In these parallel pliers, each jaw's tail is steadied by a cross pin in a handle. The handle is a channel with 2 mm cheeks, 10.3 mm apart inside. From the outside of the first cheek, the pin enters a 4.0 mm hole, crosses the channel, and leaves through a 3.0 mm hole in the second cheek, 14.3 mm away overall.

The tail is 9.8 mm thick, and its 4.0 mm slot slides about 7 mm along the pin's side at each squeeze, under up to 850 N. Expect some 75,000 squeezes with little oil. The cheeks must not be drawn together, or the tail will bind. The pin is never removed. There are two in each tool, so 20,000 a year.

The slot rubs on this pin under load, yet one end has to be closed over for good. C10C allows both: the rivet is cold-headed, its shank is case-hardened and ground, and its tail is left soft for spinning. Nickel plating follows.

The shank is 3.9 mm, giving 0.1 mm of play in the slot. Each cheek carries 425 N, which bends the middle of the pin with about 1,570 N·mm; over a section of 5.8 mm³ that is 270 MPa.

Under the head the shank runs 12.3 mm, exactly through the first cheek and across the channel. Its shoulder therefore bears on the inside of the second cheek, and spinning the tail cannot pull the cheeks onto the jaw. The spun end is 5 mm across and 1 mm high, and the head 7.8 mm by 1.5 mm.

The program draws the rivet as made, with a straight tail 2.9 mm across after plating and 4.6 mm long. A 3.0 mm tail would have no clearance in its 3.0 mm hole, and a 5 mm end formed beforehand could not pass it. Filling the hole and forming the spun end take 30.4 mm³, which over the tail's 6.6 mm² gives the 4.6 mm.

CAD program (OpenSCAD, mm):

```openscad
// Guide rivet, drawn as made, its tail still straight.

$fn = 96;

guide_d = 4;
guide_tail_d = 2.9;  // after plating, to enter the 3.0 mm hole
guide_tail_l = 4.6;  // fills the hole and forms the spun end, 5 mm across and 1 mm high
pin_play = 0.1;
side_play = 0.25;
jaw_t = 9.8;  // ground from 10 mm plate
sheet_t = 2;
inside_w = jaw_t + 2 * side_play;
handle_w = inside_w + 2 * sheet_t;
guide_head = [7.8, 1.5];
head_rim = 0.6;
head_edge = 0.3;

// A low domed head on z = 0; shank: corners [r, z] from under the head down to the axis.
module domed(head, shank) {
    r = head[0] / 2;
    high = head[1];
    rise = high - head_rim;
    dome_r = (r * r + rise * rise) / (2 * rise);
    angle = asin(r / dome_r);
    steps = 16;
    dome = [
        for (i = [0 : steps - 1])
            let (a = angle * i / steps)
            [dome_r * sin(a), high - dome_r * (1 - cos(a))]
    ];
    rotate_extrude()
        polygon(concat(
            dome,
            [[r, head_rim], [r, head_edge], [r - head_edge, 0]],
            shank
        ));
}

// Down to the end of the straight tail; the shoulder bears on the far cheek from inside.
function rivet_shank(d, tail_d, tail_l, grip) =
    let (
        r = (d - pin_play) / 2,
        shoulder = sheet_t - grip,
        end = shoulder - tail_l
    )
    [[r, 0], [r, shoulder], [tail_d / 2, shoulder], [tail_d / 2, end], [0, end]];

domed(guide_head, rivet_shank(guide_d, guide_tail_d, guide_tail_l, handle_w));
```
